Two of these pieces side by side form the upper floor of a can lane, where 3 kg cans of 157 mm diameter are put in at the front, must not roll out again, and roll to the rear to drop. From the lane's mid-length (rear positive) and its base wire's axis, they lie on 5 mm cross bars with axes at −290, −90 and 90 mm, at heights of 271.2, 264.9 and 259.3 mm; the lane's rear wall is at 281 mm, and the cans need at least 160 mm to fall in front of it. Cans enter below a 6.35 mm shelf rod at −292 mm, 477 mm high, one piece may have to take a whole can, and 40,000 are needed a year.

Cans roll best on a few straight wires. Each piece is a closed loop of 5 mm S355 wire, 52 mm between its two runners. One can midway along the 200 mm span between bars gives 15 N × 200/4 ÷ 12.3 mm³ = 61 MPa per runner.

The cross bars set a fall of 1.8° to the rear. There the runners end at 117 mm and turn down 25 mm. This leaves 162 mm for the drop and a rounded edge to roll over. The closing bar, with the loop's butt weld, lies below the rolling surface.

At the front, a lip rises 32 mm and leans out 22°. It leaves 169 mm below the shelf rod for the 157 mm can. Its bar stands at −342 mm, far enough out that four cans in a row have about 8 mm to spare before the rear wall, so the last one can fall freely.

The part in CadQuery (millimetres):

```python
"""Ramp loop."""

from math import cos, radians, sin, tan
import cadquery as cq

WIRE_D = 5
BEND_R = 7.5
END_Y = 290
UPPER_FRAME_Z, RAMP_SLOPE = 248, 1.8  # at the rear; it rises to the front
LOOP_W = 52
NOSE_Y, LIP_H, LIP_LEAN = -329, 32, 22
RAMP_END_Y, RAMP_TAIL = 117, 25


def upper_z(y, above=0):
    """Height of the upper frame at y, or of a wire whose axis lies so far above it."""
    slope = radians(RAMP_SLOPE)
    return UPPER_FRAME_Z + (END_Y - y) * tan(slope) + above / cos(slope)


def bent(corners, radius=BEND_R):
    """Closed wire through the corners, each rounded to the bend radius."""
    points = [cq.Vector(*corner) for corner in corners]
    bends = []
    for i, corner in enumerate(points):
        back = (points[i - 1] - corner).normalized()
        ahead = (points[(i + 1) % len(points)] - corner).normalized()
        half = back.getAngle(ahead) / 2
        setback = radius / tan(half)
        middle = (back + ahead).normalized() * (radius / sin(half) - radius)
        bends.append((corner + back * setback, corner + middle, corner + ahead * setback))
    edges = []
    for i, (start, middle, end) in enumerate(bends):
        edges.append(cq.Edge.makeLine(bends[i - 1][2], start))
        edges.append(cq.Edge.makeThreePointArc(start, middle, end))
    return cq.Wire.assembleEdges(edges)


def both_sides(side, x):
    """Corners of a wire that runs along one side through (y, z), crosses, and comes back."""
    return [(-x, y, z) for y, z in side] + [(x, y, z) for y, z in reversed(side)]


def ramp_loop_path():
    nose, end = upper_z(NOSE_Y, 2 * WIRE_D), upper_z(RAMP_END_Y, 2 * WIRE_D)
    side = [(RAMP_END_Y, end - RAMP_TAIL), (RAMP_END_Y, end), (NOSE_Y, nose),
            (NOSE_Y - LIP_H * tan(radians(LIP_LEAN)), nose + LIP_H)]
    return bent(both_sides(side, LOOP_W / 2))


path = ramp_loop_path()
d = WIRE_D

result = (
    cq.Workplane(cq.Plane(origin=path.startPoint(), normal=path.tangentAt(0)))
    .circle(d / 2)
    .sweep(path)
)
```
